The core of a pull-down sprayhead: it leads the water and holds the valves. z is measured up from the spout's mouth, y toward the controls.

- Hose socket: M15 × 1, seated at z −0.8; its ball seal is squeezed at z 6.2.
- Shell: roof at −2.8 with an 18.3 mm hole; bore 24.4 mm, widening to 26 at −91. Two 2 mm ribs at x ±3, y beyond −9.5, 2.5 mm deep, stop turning at 2 N m.
- Inserts: check valve 10 × 11 mm, flow regulator 8 × 4 mm.
- Boost plunger along y at −20.5: two O-rings in a 6 mm bore, at y 2.2 and 8; pressed 2.5 mm inward, it opens a bypass round the regulator. Its 7 mm spring stands behind it in a 10 mm bore, which a welded cap closes at y −9.3.
- Spool, from below: 10.2 mm ring at −39, 15.2 mm ring at −72, 13 mm flanges; travel 3.3 mm.
- Rocker pin: 2 × 14 mm at y 9.3, z −57.5. The rocker tips 8° each way. In its middle position its 38 × 10.6 mm skirt ends at y 12, and two legs reach in to the spool with 7 mm toes at y −2.7, 8 mm above the pin. A 3 mm wide hook snaps under the pin.
- Spray face: 27 mm bore, sealed near −96. Its nozzle mat, 24.8 × 0.8 mm, lies in a recess in this part's lower end, at −99.5.
- Drinking water, 70 °C, 8.6 bar.

So many bores must line up that they belong in one piece. Glass-filled PPS holds its size in hot water, and moulding forms nearly everything at once.

The bores are stepped so that cores can draw. Check valve and regulator drop in from the top onto shoulders. Below, the spool's bores widen downward from 10.2 to 15.2 to 22 mm. The main tube has about 2 mm of wall. The 22 mm bore begins to flare halfway down its seal groove, which leaves only 1.02 mm behind the groove's lower edge; at full pressure that sees 0.86 × 11.3 / 1.02 = 9.5 MPa.

The bypass is two 2 mm holes that end between the plunger's rings. They are small, because a ring has to slide across them when the plunger is put in. Pressed, the inner ring leaves its bore and lets the water into the 10 mm room, through which the main duct also passes.

Lugs for the rocker's pin run on into the tube's wall. A post and a flat stop the rocker. At the top, an 18 mm shoulder takes the hose socket, and a groove lets the thread tool run out.

The model, in FreeCAD:

```python
"""Waterway."""

from math import radians, sin, tan
import FreeCAD as App
import Part
from FreeCAD import Vector

SLIP = 0.1  # play a side between moulded pieces
GLAND_W = 2
GLAND_DEPTH = 1.2
SEAM = -0.8
HEAD_D = 29.6
RIM_Z = -93
BUTTON_Z = -20.5
ROCKER_Z = -57.5
ROCK = 8
SKIRT_L, SKIRT_W = 38, 10.6
HOSE_THREAD = 15
SOCKET_WAIST = 18
SHELL_ROOF = -2.8
SHELL_BORES = (24.4, 26)
FACE_Z = -99.5
FACE_BORE = 27
MAT_D = 24.8
MAT_T = 0.8
INLET_TOP = 6.2
CHECK_D = 10
CHECK_Z = -7
DUCT_D = 4.8
DUCT_Y = -1.6
REGULATOR_D = 8
REGULATOR_Y = -0.9
REGULATOR_Z = -12.5
BYPASS_D = 2
BYPASS_Y = 3.65
BYPASS_SPAN = 2.8
PLUNGER_D = 6
BOOST_ROOM = 10
PLUNGER_FLOOR = -9.3
PLUNGER_SEAT = 0.9
BOOST_STOP = 9.5
SPOOL_D = 10.2
PISTON_D = 15.2
SPOOL_TOP = -37
DRY_Z, BELL_Z, BELL_BORE, BELL_RING = -42, -76.5, 22, -95.8
LEAD_IN = (0.35, 0.45)
AXLE_D = 2
AXLE_Y = 9.3
SKIRT_Y = 12
TOE_Y = -2.7
TOE_Z = 8
TOE_D = 7
HOOK_W = 3
STROKE = 2 * (AXLE_Y - TOE_Y) * sin(radians(ROCK))
BORE_END = SPOOL_TOP + STROKE + 0.5
HEEL = App.Rotation(Vector(1, 0, 0), ROCK).multVec(Vector(0, SKIRT_Y - AXLE_Y, SKIRT_L / 2))  # where the rocker's skirt lands, from the axle
ALONG_Y = App.Rotation(Vector(1, 0, 0), -90)  # turns z to y
BOOSTER = App.Placement(Vector(0, 0, BUTTON_Z), ALONG_Y)  # z along the plunger, in the head


def turned(profile, place=App.Placement()):
    """Revolves a profile of (radius, z) about the z axis of its placement."""
    points = [Vector(r, 0, z) for r, z in profile]
    shape = Part.Face(Part.makePolygon(points + points[:1])).revolve(Vector(0, 0, 0), Vector(0, 0, 1), 360)
    shape.Placement = place
    return shape


def rod(d, d1, start, end):
    """A round bar or hole with draft, from diameter d at its start to d1 at its end."""
    return Part.makeCone(d / 2, d1 / 2, (end - start).Length, start, end - start)


def block(x, y, z):
    """A box between pairs of coordinates."""
    return Part.makeBox(x[1] - x[0], y[1] - y[0], z[1] - z[0], Vector(x[0], y[0], z[0]))


def linked(arcs):
    """A closed wire of arcs with straight lines between them."""
    edges = []
    for arc, following in zip(arcs, arcs[1:] + arcs[:1]):
        edges += [arc, Part.makeLine(arc.Vertexes[-1].Point, following.Vertexes[0].Point)]
    return Part.Wire(edges)


def rectangle(width, height, z, corner=0):
    """A centred rectangular wire at height z, with sharp or rounded corners."""
    x, y = width / 2 - corner, height / 2 - corner
    centres = [Vector(x, y, z), Vector(-x, y, z), Vector(-x, -y, z), Vector(x, -y, z)]
    if not corner:
        return Part.makePolygon(centres + centres[:1])
    return linked([Part.makeCircle(corner, c, Vector(0, 0, 1), 90 * i, 90 * i + 90) for i, c in enumerate(centres)])


def flared(place, width, height, length, draft, corner=0):
    """A rectangular prism along the z axis of its placement that widens by its draft, with sharp or rounded corners."""
    spread = length * tan(radians(draft))
    near = rectangle(width, height, 0, corner)
    far = rectangle(width + 2 * spread, height + 2 * spread, length, corner + spread if corner else 0)
    shape = Part.makeLoft([near, far], True, False)
    shape.Placement = place
    return shape


def across(width):
    return -width / 2, width / 2


def groove(d, root, z, width):
    """Profile points of a groove, passed from top to bottom."""
    return [(d / 2, z + width / 2), (root / 2, z + width / 2), (root / 2, z - width / 2), (d / 2, z - width / 2)]


SOCKET_TAP = INLET_TOP  # the thread ends under the ball's O-ring
INLET_NOSE = SOCKET_TAP - 1.5
RELIEF_D, RUN_OUT = HOSE_THREAD - 1.4, SEAM + 2  # the groove that the waterway's thread runs out in
KEY_Y, KEY_END, KEY_T, KEY_SPAN = -9.5, SHELL_ROOF - 2.5, 2, 6  # two ribs key the waterway against the socket's torque
SPOOL_ROOM = [(SPOOL_D / 2 - 0.03, BORE_END), (SPOOL_D / 2 + 0.045, DRY_Z + 1), (SPOOL_D / 2 + 0.6, DRY_Z), (PISTON_D / 2 - 0.24, DRY_Z), (PISTON_D / 2 + 0.07, BELL_Z),
              (BELL_BORE / 2 - 0.15, BELL_Z - 8), (BELL_BORE / 2, BELL_RING), (MAT_D / 2 - 0.6, FACE_Z + MAT_T), (MAT_D / 2 + 0.05, FACE_Z + MAT_T), (MAT_D / 2 + 0.1, FACE_Z)]
BOOST_BORE = [(BOOST_ROOM / 2, PLUNGER_FLOOR), (BOOST_ROOM / 2, PLUNGER_FLOOR + 2), (BOOST_ROOM / 2 - 0.1, PLUNGER_SEAT), (PLUNGER_D / 2 + LEAD_IN[0], PLUNGER_SEAT),
              (PLUNGER_D / 2 + 0.045, PLUNGER_SEAT + LEAD_IN[1]), (PLUNGER_D / 2 - 0.03, BOOST_STOP)]
LUG_W, LUG_TOP, AXLE_SEAT, GRIP = 6.8, 11.4, AXLE_D + SLIP, 0.06
LUG_L, LUG_ROOT = 6, 3  # the axle's lugs run on into the tube's full wall


def make_inlet_room():
    """The seats of check valve and regulator, the duct under the regulator and the bypass beside it: two holes, small enough for an O-ring to cross."""
    room = turned([(0, INLET_TOP), (CHECK_D / 2 + 0.1, INLET_TOP), ((CHECK_D - GRIP) / 2, CHECK_Z + 3), ((CHECK_D - GRIP) / 2, CHECK_Z), (0, CHECK_Z)])
    room = room.fuse(turned([(0, CHECK_Z), (REGULATOR_D / 2 + 0.02, CHECK_Z), ((REGULATOR_D - GRIP) / 2, REGULATOR_Z + 3), ((REGULATOR_D - GRIP) / 2, REGULATOR_Z), (0, REGULATOR_Z)],
                            App.Placement(Vector(0, REGULATOR_Y, 0), App.Rotation())))
    bypass_h = BYPASS_Y + BYPASS_D / 2
    room = room.fuse(flared(App.Placement(Vector(0, bypass_h / 2, REGULATOR_Z), App.Rotation()),
                            BYPASS_SPAN + BYPASS_D, bypass_h, CHECK_Z - REGULATOR_Z, 0.5, BYPASS_D / 2))
    for x in across(BYPASS_SPAN):
        room = room.fuse(rod(BYPASS_D - 0.04, BYPASS_D - 0.15, Vector(x, BYPASS_Y, REGULATOR_Z), Vector(x, BYPASS_Y, BUTTON_Z)))
    return room.fuse(rod(DUCT_D + 0.1, DUCT_D - 0.1, Vector(0, DUCT_Y, REGULATOR_Z), Vector(0, DUCT_Y, BUTTON_Z)))


def make_spool_room():
    room = turned([(0, BORE_END), *SPOOL_ROOM, (0, FACE_Z)])
    return room.fuse(rod(DUCT_D + 0.1, DUCT_D - 0.15, Vector(0, DUCT_Y, BORE_END), Vector(0, DUCT_Y, BUTTON_Z)))


tube, bell, land, duct = PISTON_D / 2 + 2, SHELL_BORES[1] / 2 - 0.4, FACE_BORE - 2 * SLIP, DUCT_D / 2 + 2
way = turned([(0, INLET_TOP), (HOSE_THREAD / 2 - 0.7, INLET_TOP), (HOSE_THREAD / 2 - 0.65, INLET_NOSE + 0.6), (HOSE_THREAD / 2, INLET_NOSE),
              (HOSE_THREAD / 2, SEAM), (SOCKET_WAIST / 2, SEAM), (SOCKET_WAIST / 2, SHELL_ROOF), (SHELL_BORES[0] / 2 - 0.3, SHELL_ROOF),
              (SHELL_BORES[0] / 2 - 0.3, KEY_END + 0.5), (CHECK_D / 2 + 2, KEY_END), (CHECK_D / 2 + 2, REGULATOR_Z - 2), (duct - 0.5, REGULATOR_Z - 4), (duct - 0.5, SPOOL_TOP + 6),
              (SPOOL_D / 2 + 2, SPOOL_TOP + 5.5), (SPOOL_D / 2 + 2, DRY_Z + 3), (tube, DRY_Z + 2), (tube, BELL_Z - 0.8), (bell, BELL_Z - 8), (bell, RIM_Z + 1.3),
              (land / 2, RIM_Z + 0.3), *groove(land, FACE_BORE - 2 * GLAND_DEPTH, BELL_RING, GLAND_W), (land / 2, FACE_Z + 0.4), (land / 2 - 0.25, FACE_Z), (0, FACE_Z)])
slot = linked([Part.makeCircle(duct, Vector(0, 0, BORE_END), Vector(0, 0, 1), 0, 180),
               Part.makeCircle(duct, Vector(0, DUCT_Y, BORE_END), Vector(0, 0, 1), 180, 360)])
way = way.fuse(Part.Face(slot).extrude(Vector(0, 0, BUTTON_Z - BORE_END)))
for end in (PLUNGER_FLOOR, BOOST_STOP):
    way = way.fuse(rod(BOOST_ROOM + 3.4, BOOST_ROOM + 3, Vector(0, 0, BUTTON_Z), Vector(0, end, BUTTON_Z)))
way = way.fuse(rod(3.6, 3.2, Vector(0, 0, ROCKER_Z + HEEL.z), Vector(0, AXLE_Y + HEEL.y, ROCKER_Z + HEEL.z)))  # a post and a flat stop the rocker
way = way.cut(block(across(HEAD_D), (AXLE_Y + HEEL.y, HEAD_D), (BELL_Z - 0.8, ROCKER_Z)))
way = way.cut(block(across(HEAD_D), (AXLE_Y - 1.9, HEAD_D), (ROCKER_Z - 3.5, ROCKER_Z + 4)))
lug_x, lug_z, lug_draft = (LUG_W + 0.3) / 2, (LUG_L + LUG_ROOT) / 2, LUG_TOP * tan(radians(1))
way = way.fuse(Part.makeWedge(-lug_x, 0, -lug_z, -lug_z + lug_draft, -lug_x + lug_draft,
                              lug_x, LUG_TOP, lug_z, lug_z - lug_draft, lug_x - lug_draft, Vector(0, 0, ROCKER_Z - LUG_ROOT / 2)))
way = way.cut(make_inlet_room()).cut(make_spool_room())
way = way.cut(turned([(0, PLUNGER_FLOOR), *BOOST_BORE, (0, BOOST_STOP)], BOOSTER))
# openings for the rocker's legs and hook
way = way.cut(flared(App.Placement(Vector(0, 0, ROCKER_Z + TOE_Z), ALONG_Y), SKIRT_W + 0.4, TOE_D + STROKE + 0.3, LUG_TOP + 1, 1))
way = way.cut(flared(App.Placement(Vector(0, 0, ROCKER_Z + 0.5), ALONG_Y), HOOK_W + 0.4, 8, LUG_TOP + 1, 1))
way = way.cut(Part.makeCylinder(AXLE_SEAT / 2, HEAD_D, Vector(-HEAD_D / 2, AXLE_Y, ROCKER_Z), Vector(1, 0, 0)))
for x in across(KEY_SPAN):
    way = way.cut(block((x - KEY_T / 2 - SLIP, x + KEY_T / 2 + SLIP), (-HEAD_D, KEY_Y + 0.2), (KEY_END, SHELL_ROOF)))
way = way.cut(turned(groove(HOSE_THREAD + 1, RELIEF_D, (SEAM + RUN_OUT) / 2, RUN_OUT - SEAM)))

result = way.removeSplitter()
Part.show(result)
```
